Between each pair of flat tubes in a liquid cooler's radiator lies a strip that passes heat from the tubes to the air blown through, about 30 W per strip with the coolant 10 K warmer than the air. The gap is 6.81 mm high and 363 mm long between the headers, the tubes' flats are 15 mm wide in the direction of the air, and their 0.3 mm walls, which bring the braze metal, must not bulge at 2.5 bar. With eleven gaps in a radiator, 55,000 strips are needed a year.

Two jobs meet here: surface for the air, and ties between tubes too thin to hold their own pressure. A bare 15 mm flat would see 0.25 x 15² / (2 x 0.3²) = 312 MPa.

I fold 0.1 mm 3003-H14 foil between form rolls into 257 upright walls at 1.4 mm pitch. The flat crests braze to both tubes and leave only 1.3 mm of tube wall unsupported, at about 2 MPa. The foil needs no cladding, as the tubes bring the braze metal.

The strip is as wide as the tubes' flats, 15 mm, so no crest hangs over a round edge. Its 358.5 mm length leaves about 2 mm free at each header.

The walls offer 257 x 6.8 x 15 x 2 = 52,400 mm². At an estimated 60 W/m²K and 10 K that passes 31 W. They are plain, without louvres.

CAD program (FreeCAD, mm):

```python
"""Fin strip."""

import FreeCAD as App
import Part
from FreeCAD import Vector

SHEET = 1.52
RAD_H = 120
TUBES = 12
TUBE_W = 17
TUBE_H = 2
FIN_T, FIN_PITCH, FINS = 0.1, 1.4, 257  # 18 fins an inch, without louvres
EDGE_FIN_H = 9  # height of the other strips, outside the first and last tube; it keeps these tubes off the line of the fans' screws
INNER_H = RAD_H - 2 * SHEET
FIN_W, FIN_H = TUBE_W - TUBE_H, (INNER_H - TUBES * TUBE_H - 2 * EDGE_FIN_H) / (TUBES - 1)
height = FIN_H

over, under = [], []
for k in range(FINS):
    x, way = k * FIN_PITCH, (-1) ** k
    over += [Vector(x - way * FIN_T / 2, 0, z) for z in (FIN_T * (k > 0), height)[::way]]
    under += [Vector(x + way * FIN_T / 2, 0, z) for z in (0, height - FIN_T * (k < FINS - 1))[::way]]
outline = Part.makePolygon(under + over[::-1] + under[:1])
strip = Part.Face(outline).extrude(Vector(0, FIN_W, 0))

result = strip
Part.show(result)
```
